Right half of a small gearbox that also carries a sliding leg. x outward from the parting, y to the rear, z above the floor; mm.

- Left half: pilots for 1.7 screws at (y, z) = (-9.4, 40.7) and (9.7, 31.9); sockets of 1.55 at (-11.2, 31.6) and (14, 52.8).
- Crankshaft, 2.5, at (2.4, 36.85); a crank starts at x = 6.2 and sweeps a radius of 6.3. Fixed gear pin, 1.5, at (9, 41.3), ends at x = 4.65 ± 0.25. Both gears' hubs end at x = 2.2.
- Motor, 12 x 10 x 15, flats above and below: axis x = 0, z = 48.5, rear face y = 2.5, from which the shaft and a nose, 4 across and 0.8 long, stand out; a like nose on the front face, between terminals at x = ±3.4.
- Two leg pins along y, 2.5 with 2.8 necks in front, at x = 12.4, z = 32.6 and 45.5. The leg's carriage, from x = 8.9 outward and up to z = 48.5, sweeps y = ±11. A groove along its inner face, at z = 45.5, 1.7 wide at its floor and 0.8 deep, takes a rail on this half, which holds the leg in line while its pins go in. Each pin end pushes sideways with up to 45 N.
- Body screws, 2.0, meet it at x = 8.5, y = 16.4, z = 32 and x = 10, y = -10.9, z = 51.6.
- 50,000 a year.

Acetal is chosen because the steel shaft can run in it directly, without bushes. The shaft's bore is 2.65 mm, and bosses stop the gear hubs with 0.15 mm of end play. The gear pin's bore goes 0.5 mm deeper than the pin's nominal end, which takes up its length tolerance.

The case wall is 1.05 mm. Two wings, 2.1 mm thick, stand out from it in front of and behind the leg's sweep. A sideways push from the pins loads them along their length, not across their thin section. The front holes, 2.76 mm, grip the pins' necks; the rear ones are 2.65 mm, so the tips slide in.

Half the motor's bed is moulded in, with its flats, so the closed halves hold the motor and stop it turning. Two 1.4 mm pins find the left half's sockets. The case screws' heads sit in wells, clear of the crank. Lugs take the body screws.

The model, in FreeCAD:

```python
"""Right gearbox. The origin lies on the crankshaft's axis at the parting, at the brief's y = 2.4, z = 36.85. The half is built toward +x and mirrored at the end, so that outward is -x in the result."""

import math
import FreeCAD as App
import Part
from FreeCAD import Vector

LEAD_IN, ROOT_R = 0.3, 0.5
PILOT_D = 1.6
CLEAR_D = 2.3
BOSS_D = 4.2
CASE_CLEAR_D = 1.9
CASE_WELL_D = 3.5
HEM_Z = 27
BACK_SCREW_X = 8.5
BACK_SCREW_Z = 5
BACK_PAD_Y = 16.4
FRONT_SCREW_AT, FRONT_PAD_Y, FRONT_LUG_T, FRONT_LUG_H = (10, 24.6), -10.9, 2, 4.8  # the gearbox is screwed to the body's front and back, and ties them together
MODULE = 0.4
WHEEL_TEETH = 24
PINION_TEETH = 10
GEAR_TEETH = 30
WORM_D = 4.8
MOTOR_Z, MOTOR_FACE_Y, WHEEL_Y, MESH_ANGLE = 48.5, 2.5, 9, 34
MOTOR_D = 12
MOTOR_FLATS = 10
MOTOR_L = 15
MOTOR_BOSS_D = 4
TERMINAL_X = 3.4
HUB_FROM = -2.2
END_PLAY = 0.15
DOWEL_D = 1.5
DOWEL_L = 10
WHEEL_HUB_D = 3.4
DOWEL_SEAT, DOWEL_ROOM = 5.35, 0.5  # the pin is pressed home in the left half; the right one has room for its length's +-0.25
SHAFT_D = 2.5
RUN, FIT, GRIP = 0.2, 0.15, 0.04  # on the diameter: play of a slide, play of a bearing or seat, interference under a knurl or on a plug
GUIDE_X = 12.4
GUIDE_Z = (32.6, 45.5)
GUIDE_D = 2.5
GUIDE_NECK_D = 2.8
GUIDE_MOUTH = 0.4
RAIL_T = 1.1
RAIL_L = 12
RAIL_IN = 0.5
CARRIAGE_X = (8.9, 15)
CASE_X, CASE_Y, CASE_Z, CASE_R, CASE_WALL, CASE_NOSE = 5.8, (-13.7, 15.8), (29.1, 54.6), 1.5, 1.05, 6.05
CASE_SCREWS, CASE_SEAT = [(-9.4, 40.7), (9.7, 31.9)], 4.2
CASE_PINS, CASE_PIN_D, CASE_PIN_L = [(-11.2, 31.6), (14, 52.8)], 1.4, 2
CASE_LUG_L, BEARING_BOSS_D = 4.6, 4.6
WING_T, WING_Y, WING_X, WING_Z = 2.1, (-13.6, 14.8), 15.2, (29.7, 48.4)  # the wings hold the guide pins


def sin(degrees):
    return math.sin(math.radians(degrees))


def cos(degrees):
    return math.cos(math.radians(degrees))


def tan(degrees):
    return math.tan(math.radians(degrees))


WHEEL_Z = MOTOR_Z - (WORM_D + MODULE * WHEEL_TEETH) / 2
GEAR_CENTRES = MODULE * (PINION_TEETH + GEAR_TEETH) / 2 - FIT / 4  # the load parts the gears by their bearings' play
CRANK_Y, CRANK_Z = WHEEL_Y - GEAR_CENTRES * cos(MESH_ANGLE), WHEEL_Z - GEAR_CENTRES * sin(MESH_ANGLE)
FORWARD, REARWARD = Vector(0, -1, 0), Vector(0, 1, 0)


def forward(y):
    """A sketch plane at y that looks to the front; its axes are x and z."""
    return App.Placement(Vector(0, y, 0), App.Rotation(Vector(1, 0, 0), 90))


def outward(x):
    """A sketch plane at x that looks toward +x; its axes are y and z."""
    return App.Placement(Vector(x, 0, 0), App.Rotation(Vector(0, 1, 0), Vector(0, 0, 1), Vector(1, 0, 0), "ZXY"))


def rounded(plane, u0, u1, v0, v1, r):
    """The outline of a rectangle on a plane, with corners of radius r."""
    centres = [(u1 - r, v1 - r, 0), (u0 + r, v1 - r, 90), (u0 + r, v0 + r, 180), (u1 - r, v0 + r, 270)]
    corners = [[plane.multVec(Vector(u + r * cos(a + turn), v + r * sin(a + turn), 0)) for turn in (0, 45, 90)] for u, v, a in centres]
    edges = []
    for corner, following in zip(corners, corners[1:] + corners[:1]):
        if r:
            edges.append(Part.Arc(*corner).toShape())
        edges.append(Part.LineSegment(corner[2], following[0]).toShape())
    return Part.Wire(edges)


def posts(points, direction, d, length, taper=0.5, mouth=0):
    """Round bosses, pins or holes that stand on a plane. mouth: a straight hole's lead-in at the plane."""
    solids = []
    for point in points:
        if taper:
            post = Part.makeCone(d / 2, d / 2 - length * tan(taper), length, point, direction)
        else:
            post = Part.makeCylinder(d / 2, length - mouth, point + direction * mouth, direction)
        if mouth:
            post = post.fuse(Part.makeCone(d / 2 + mouth, d / 2, mouth, point, direction))
        solids.append(post)
    return solids


def funnels(y, heights, width):
    """Mouths of the guide holes in a wall's front face at y. They run out to the side, so that they draw with the mould."""
    solids = []
    for z in heights:
        outlines = []
        for depth, more in ((-FIT, GUIDE_MOUTH + FIT), (GUIDE_MOUTH, 0)):
            x, half = GUIDE_X - (GUIDE_D + RUN) / 2 - more, width / 2 + more
            outlines.append(rounded(forward(y + depth), x, x + 3 * GUIDE_D, z - half, z + half, GUIDE_D / 2 + more))
        solids.append(Part.makeLoft(outlines, True, True))
    return solids


CRANK_AT, WHEEL_AT = (CRANK_Y, CRANK_Z), (WHEEL_Y, WHEEL_Z)  # y and z of the product
FRONT_LUG_AT = (FRONT_SCREW_AT[0], HEM_Z + FRONT_SCREW_AT[1])
CASE_INSIDE = CASE_X - CASE_WALL


def studs(spots, d, root, tip, taper=0.5):
    """Bosses, pins or holes across the gearbox, from x = root to x = tip."""
    direction = Vector(1 if tip > root else -1, 0, 0)
    return posts([Vector(root, y, z) for y, z in spots], direction, d, abs(tip - root), taper)


def bore(spot, d, mouth_x, floor_x):
    """A hole across the gearbox, with a lead-in on the inside."""
    return posts([Vector(mouth_x, *spot)], Vector(1, 0, 0), d, floor_x - mouth_x, 0, mouth=LEAD_IN)


def block(root, tip, y0, y1, z0, z1, corner=0, taper=0.5):
    """A drafted block across the gearbox, from x = root to x = tip."""
    inset = abs(tip - root) * tan(taper)
    foot = rounded(outward(root), y0, y1, z0, z1, corner)
    top = rounded(outward(tip), y0 + inset, y1 - inset, z0 + inset, z1 - inset, corner - inset if corner else 0)
    return Part.makeLoft([foot, top], True, True)


def pad(y0, y1, z0, z1, corner=0.4):
    """A block that stands on the gearbox's side wall and reaches the parting."""
    return block(CASE_INSIDE, 0, y0, y1, z0, z1, corner)


def case_box(inset):
    return block(0, CASE_X - inset, CASE_Y[0] + inset, CASE_Y[1] - inset, CASE_Z[0] + inset, CASE_Z[1] - inset, CASE_R - inset)


def wing(y, thick, z0, z1, reach):
    """A plate that stands on the gearbox's side, from y rearward."""
    return block(CASE_INSIDE, reach, y, y + thick, z0, z1, ROOT_R)


def motor_room(y, length, x, z, reach):
    """A room about the motor's axis, from y forward: flat at +-z as far as +-x, and round from there to +-reach."""
    plane = forward(y)
    a, b, c, d, e, f = [plane.multVec(Vector(u, MOTOR_Z + v, 0)) for u, v in ((x, -z), (reach, 0), (x, z), (-x, z), (-reach, 0), (-x, -z))]
    outline = Part.Wire([
        Part.Arc(a, b, c).toShape(),
        Part.LineSegment(c, d).toShape(),
        Part.Arc(d, e, f).toShape(),
        Part.LineSegment(f, a).toShape(),
    ])
    return Part.Face(outline).extrude(FORWARD * length)


def gearbox_half(crank_x, wheel_x, boss_d):
    """What both halves share, lying as the left one; the two shafts' gears bear on bosses at crank_x and wheel_x."""
    (y0, y1), (z0, z1), half = CASE_Y, CASE_Z, CASE_WALL / 2
    lug_z = HEM_Z + BACK_SCREW_Z

    # Blister over the motor's round side
    r, x = MOTOR_D / 2 + CASE_WALL, CASE_X - half
    z = math.sqrt(r**2 - x**2)
    y = MOTOR_FACE_Y + CASE_WALL
    low, middle, high = Vector(x, y, MOTOR_Z - z), Vector(r, y, MOTOR_Z), Vector(x, y, MOTOR_Z + z)
    outline = Part.Wire([Part.Arc(low, middle, high).toShape(), Part.LineSegment(high, low).toShape()])
    blister = Part.Face(outline).extrude(FORWARD * (MOTOR_L + 2 * CASE_WALL))

    # Lugs for the screws from the torso's back and into its front
    back_lug = block(0, BACK_SCREW_X + BOSS_D / 2, BACK_PAD_Y - CASE_LUG_L, BACK_PAD_Y + 1, lug_z - BOSS_D / 2, lug_z + BOSS_D / 2)
    back_lug = back_lug.cut(Part.makeBox(20, 5, 20, Vector(-1, BACK_PAD_Y, lug_z - 10)))
    x, z = FRONT_LUG_AT
    draft = (x - CASE_INSIDE) * tan(0.5)
    front_lug = wing(FRONT_PAD_Y - draft, FRONT_LUG_T + 2 * draft, z - FRONT_LUG_H / 2, z + FRONT_LUG_H / 2, x + FRONT_LUG_H / 2)
    front_lug = front_lug.cut(posts([Vector(x, CRANK_Y, z)], FORWARD, CLEAR_D, CRANK_Y - y0, 0))
    part = case_box(0).fuse([blister, back_lug, front_lug])

    # Wings: the front one grips the guide pins' knurled necks, the rear one holds their tips
    part = part.fuse([
        wing(WING_Y[0], WING_T, *WING_Z, WING_X),
        wing(WING_Y[1] - WING_T, WING_T, *WING_Z, WING_X),
    ]).removeSplitter()
    part = part.cut(posts([Vector(GUIDE_X, WING_Y[0], z) for z in GUIDE_Z], REARWARD, GUIDE_NECK_D - GRIP, WING_T, 0, mouth=LEAD_IN))
    part = part.cut(posts([Vector(GUIDE_X, WING_Y[1], z) for z in GUIDE_Z], FORWARD, GUIDE_D + FIT, WING_T, 0))
    part = part.cut(funnels(WING_Y[1] - WING_T, GUIDE_Z, GUIDE_D + FIT))

    # Rail for the carriage
    part = part.fuse(wing(-RAIL_L / 2, RAIL_L, GUIDE_Z[1] - RAIL_T / 2, GUIDE_Z[1] + RAIL_T / 2, CARRIAGE_X[0] + RAIL_IN))

    # Pilot for the rear screw, and the room inside
    part = part.cut(posts([Vector(BACK_SCREW_X, BACK_PAD_Y, lug_z)], FORWARD, PILOT_D, CASE_LUG_L, 0, mouth=LEAD_IN))
    part = part.cut(case_box(CASE_WALL)).removeSplitter()

    # Land for the front screw, on which the motor lies; motor bulkhead; pads for the pins and the rear screw
    y, z = CASE_SCREWS[1]
    part = part.fuse([
        pad(y0 + half, CASE_SCREWS[0][0] + boss_d / 2, CASE_SCREWS[0][1] - boss_d / 2, MOTOR_Z - MOTOR_FLATS / 2 + 0.1),
        pad(MOTOR_FACE_Y + FIT / 3, MOTOR_FACE_Y + CASE_WALL + 0.1, MOTOR_Z - MOTOR_BOSS_D / 2 - CASE_WALL, z1 - half),
        pad(y0 + half, CASE_PINS[0][0] + 1.7, z0 + half, CASE_PINS[0][1] + 1.7),
        pad(CASE_PINS[1][0] - 1.6, y1 - half, CASE_PINS[1][1] - 1.6, z1 - half),
        pad(y - boss_d / 2, y + boss_d / 2, z0 + half, z + boss_d / 2, 0.8),
    ]).removeSplitter()

    # Bearings
    for spot, size, thrust_x in ((CRANK_AT, BEARING_BOSS_D, crank_x), (WHEEL_AT, WHEEL_HUB_D, wheel_x)):
        part = part.fuse(studs([spot], size, CASE_INSIDE, thrust_x) + studs([spot], size, CASE_X, CASE_NOSE))
    part = part.removeSplitter().cut(bore(CRANK_AT, SHAFT_D + FIT, crank_x, CASE_NOSE))

    # Motor bed, seat for its nose, window for its terminals
    r, z = (MOTOR_D + FIT) / 2, (MOTOR_FLATS + FIT) / 2
    part = part.cut(motor_room(MOTOR_FACE_Y, MOTOR_L + 2 * FIT / 3, math.sqrt(r**2 - z**2), z, r))
    r = (MOTOR_BOSS_D + FIT) / 2
    part = part.cut(Part.makeCylinder(r, 2 * CASE_WALL, Vector(0, MOTOR_FACE_Y + 2 * CASE_WALL, MOTOR_Z), FORWARD))
    reach = TERMINAL_X + 1.1
    part = part.cut(motor_room(MOTOR_FACE_Y - MOTOR_L, 2 * CASE_WALL, reach - r, r, reach))
    return part.removeSplitter()


part = gearbox_half(END_PLAY - HUB_FROM, END_PLAY - HUB_FROM, CASE_WELL_D + 2)
part = part.cut(bore(WHEEL_AT, DOWEL_D + GRIP, END_PLAY - HUB_FROM, DOWEL_L - DOWEL_SEAT + DOWEL_ROOM))
part = part.cut(studs(CASE_SCREWS, CASE_CLEAR_D + FIT, 0, CASE_X))
part = part.cut(studs(CASE_SCREWS, CASE_WELL_D, CASE_X, CASE_SEAT))
for pin in studs(CASE_PINS, CASE_PIN_D, 0, -CASE_PIN_L, 0):
    tip = [e for e in pin.Edges if e.CenterOfMass.x < 0.01 - CASE_PIN_L]
    part = part.fuse(pin.makeChamfer(0.3, tip))
part = part.removeSplitter()

result = part.mirror(Vector(0, 0, 0), Vector(1, 0, 0)).translated(Vector(0, -CRANK_Y, -CRANK_Z))
Part.show(result)
```
